Seal wanted between a motor's rear bracket and its plastic encoder cover, to IP65. All positions are from the motor axis.

- Both faces are flat and 80 mm square, with the corners cut away beyond 25.5 mm on both axes, round a 6.5 mm inner radius
- The cover is hollow inside 69 mm diameter, and behind the middle of each flat out to 37.8 mm; the bracket's centring step is 68.6 mm across
- Stops in the cover hold the gap at 1 mm
- Cover screws at (21.5, 36) mm and each quarter turn, each in a round foot 6.8 mm across
- Tie screws at (36, 21.5) mm and each quarter turn, with 7 mm washers; beside them the cover's rim narrows to about 2 mm
- The plastic rim is not perfectly flat and must not be bent by the seal
- The cover is opened for service
- 50,000 a year

A soft, flat ring suits a moulded rim: it follows small errors and presses lightly. Closed-cell nitrile foam does this without soaking up water or oil. At 1.5 mm thick it is squeezed by a third in the 1 mm gap.

The strip runs inside all eight screws. It is cut away 3.8 mm from each screw's middle, which clears both the 6.8 mm feet and the 7 mm washers. No screw hole passes through the seal, so water beside a thread stays outside.

The inner edge is the cover's own 69 mm, so the foam covers the whole rim where that is narrow. The strip itself is at least 3.6 mm wide there, enough to handle without tearing. The outer edge stays 0.2 mm inside the housing.

The outline is flat with no fine detail, so a steel-rule die cuts it. It lies loose on the bracket and can be replaced when the cover is opened.

The part in build123d (millimetres):

```python
"""Cover gasket."""

from build123d import *

SIDE = 80
FLAT = 25.5  # half the width of a flat, between two corner reliefs
RELIEF_R = 6.5  # the reliefs clear the heads of the mounting bolts
TIE_AT = (36, 21.5)
COVER_BORE = 69
GASKET_T = 1.5
GASKET_CLEAR = 3.8


def corners(x, y, radius, quarters=range(4), reach=SIDE / 2 + 10):
    """What lies beyond x and y in each quarter, with a round inner corner."""
    with BuildSketch() as shape:
        with Locations([Rot(0, 0, 90 * k) for k in quarters]):
            with Locations(((x + reach) / 2, (y + reach) / 2)):
                RectangleRounded(reach - x, reach - y, radius)
    return shape.sketch


x, y = (size - GASKET_CLEAR for size in TIE_AT)
with BuildPart() as gasket:
    with BuildSketch() as flat:
        Rectangle(SIDE - 0.4, SIDE - 0.4)
        add(corners(FLAT - 0.2, FLAT - 0.2, RELIEF_R), mode=Mode.SUBTRACT)
        add(corners(x, y, GASKET_CLEAR), mode=Mode.SUBTRACT)
        add(corners(y, x, GASKET_CLEAR), mode=Mode.SUBTRACT)
        Circle(COVER_BORE / 2, mode=Mode.SUBTRACT)
    extrude(amount=GASKET_T)

result = gasket.part
```
